A robot arm for car inspection stands on this plate, and the plate stands on three legs. Datum: the arm's vertical axis on the top face, x and y in that face.

- Arm's foot: 190 mm across, held from above by four M8 screws on a 170 mm circle at 45°, 135°, 225° and 315°. They reach 14.4 mm below the top face.
- Two 8 mm pins at (0, ±85) locate the foot. They sit fast in the plate.
- Legs: tops of 80 × 40 mm, long side along x, centred at (-70, ±90) and (142, 18). Each has two M8 threads, 22 mm deep, 20 mm either side of its centre along x. The screws are M8 × 30, from above.
- Station fittings: M8 screws from above at (162, ±82).
- Load: 39 kg, and 600 Nm of tipping in any direction.
- Room: x from -125 to 225, y ±125 mm.
- Mass: at most 3.5 kg, as two people lift the unit.
- 1,000 a year.

Tipping decides the thickness. Toward the single leg, 600 Nm over 212 mm gives 2.8 kN. That bends the plate over the 82 mm between the foot's screws and the leg. Across the line of those screws, 204 mm of metal remains, and at 15 mm thick it sees about 30 MPa. A 10 mm plate would also be strong enough, but it would flex 3.4 times as much under the arm and give the foot's screws a third less thread.

Steel of this size would weigh 8 kg. Aluminium 6061-T6 weighs 2.7 kg.

The outline is a plain 310 × 220 mm rectangle with 4 mm corners, just wide enough to cover the leg tops, so it is laser cut from rolled plate. The holes are drilled in a jig, because the pins set the arm's position. Theirs are then reamed to 7.98 mm for a press fit, which a drill alone can't hold. The foot and fittings get M8 threads right through, so nobody has to hold a nut underneath. The leg screws pass through 9 mm holes and keep 15 mm in the legs.

CAD program (build123d, mm):

```python
"""Stand plate."""

from build123d import *

DOWEL_GRIP = 0.02
CLEARANCE = {3: 3.4, 4: 4.5, 5: 5.5, 6: 6.6, 8: 9.0}


def spread(count, first=0):
    return [first + 360 * k / count for k in range(count)]


BASE_BOLT_R = 85
BASE_DOWEL_D = 8
STAND_FROM, STAND_TO, STAND_HALF, STAND_T = -110, 200, 110, 15
LEG_W = 40
LEGS = [(-70, -90), (-70, 90), (142, 18)]
PLATE_SCREWS = [(162, -82), (162, 82)]


def circle_of(r, z, angles):
    return [Rot(0, 0, a) * Pos(r, 0, z) for a in angles]


def stand_sketch():
    with BuildSketch(Plane.XY.offset(-STAND_T)) as plate:
        with Locations(((STAND_FROM + STAND_TO) / 2, 0)):
            RectangleRounded(STAND_TO - STAND_FROM, 2 * STAND_HALF, 4)
    return plate.sketch


LEG_SCREWS = [(x + way * LEG_W / 2, y) for x, y in LEGS for way in (-1, 1)]

with BuildPart() as piece:
    extrude(stand_sketch(), STAND_T)
    with Locations(*circle_of(BASE_BOLT_R, 0, spread(4, 45)), *PLATE_SCREWS):
        Hole(4)  # M8
    with Locations(circle_of(BASE_BOLT_R, 0, (90, 270))):
        Hole((BASE_DOWEL_D - DOWEL_GRIP) / 2)
    with Locations(LEG_SCREWS):
        Hole(CLEARANCE[8] / 2)

result = piece.part
```
